- Shields a walker's wheel drive from the user's feet, and the feet from the drive.
- Datum: axle line on the inner face of the frame's side plate.
- Fixing: the plate has two 4.5 mm holes, 30 mm ahead of and behind the axle, 44 mm above it. Screws come from the wheel side, and no hand can reach inside the cover to hold a nut.
- Inside: gearbox, encoder and leads reach 60 mm in from the plate, 48 mm above the axle and 60 mm below. In the first 10 mm from the plate they reach only 35.8 mm above the axle.
- The motor leaves forward, and a hand lever must be reached from the rear.
- Frame tubes: upper one's underside 64 mm above the axle; lower one, 20 mm diameter, axis 71 mm below and 2 mm from the plate's inner face toward the wheel.
- Room: up to 80 mm in from the plate.
- Load: a kick of 200 N on the face.
- Number: 4 a year.

With the motor leaving at one end and a lever at the other, the cover can be a plain channel, open front and rear. It is 2 mm DC01 sheet, laser-cut, folded three times and powder coated.

It is 83 mm long and 121 mm high. Its outer face stands 64 mm from the plate, which leaves 2 mm over the deepest part of the drive.

A 19 mm lip at the top lies against the plate. Its two 5.4 mm holes take M4 clinch nuts, so the screws need no hand inside. The lip ends only 0.2 mm above the gearbox, so the cover is pushed up by the 0.25 mm of play in the plate's holes before the screws are tightened.

The lower flange isn't screwed. It ends 2 to 3 mm short of the lower tube, and a kick pushes it against that tube. Taken as a strip 119 mm long and 83 mm wide, held at top and bottom, the face then sees 200 × 119 / 4 / 55 = 108 MPa, below the sheet's yield.

The part in build123d (millimetres):

```python
"""Drive cover. Open to the front and the rear; y points away from the side plate. Under a kick its lower flange bears on the rail, the frame's lower tube."""

from build123d import *

SIDES = (-1, 1)  # the two holes, ahead of and behind the axle
RAIL_D = 20
COVER_T, COVER_L, COVER_TOP, COVER_BOTTOM, COVER_DEEP, COVER_LIP = 2, 83, 55, -66, 64, 19
COVER_SCREW_X, COVER_SCREW_UP = 30, 44  # hexagon heads, which a spanner reaches behind the wheel
CLINCH = {3: (4.2, 6.3, 1.5), 4: (5.4, 7.9, 2)}  # self-clinching nuts: hole, body, height


def folded(corners, t, plane=Plane.XZ):
    """The section of a sheet along its middle line, bent to an inner radius of one thickness."""
    with BuildSketch(plane) as section:
        with BuildLine():
            FilletPolyline(*corners, radius=1.5 * t)
        trace(line_width=t)
    return section.sketch


half = COVER_T / 2
top, bottom, face = COVER_TOP - half, COVER_BOTTOM + half, COVER_DEEP - half
with BuildPart() as cover:
    extrude(folded([(half, COVER_TOP - COVER_LIP), (half, top), (face, top), (face, bottom), (RAIL_D / 2 - 1, bottom)], COVER_T, Plane.YZ), COVER_L / 2, both=True)
    with Locations(*(Pos(k * COVER_SCREW_X, 0, COVER_SCREW_UP) * Rot(90, 0, 0) for k in SIDES)):
        Cylinder(CLINCH[4][0] / 2, 3 * COVER_T, mode=Mode.SUBTRACT)

result = cover.part
```
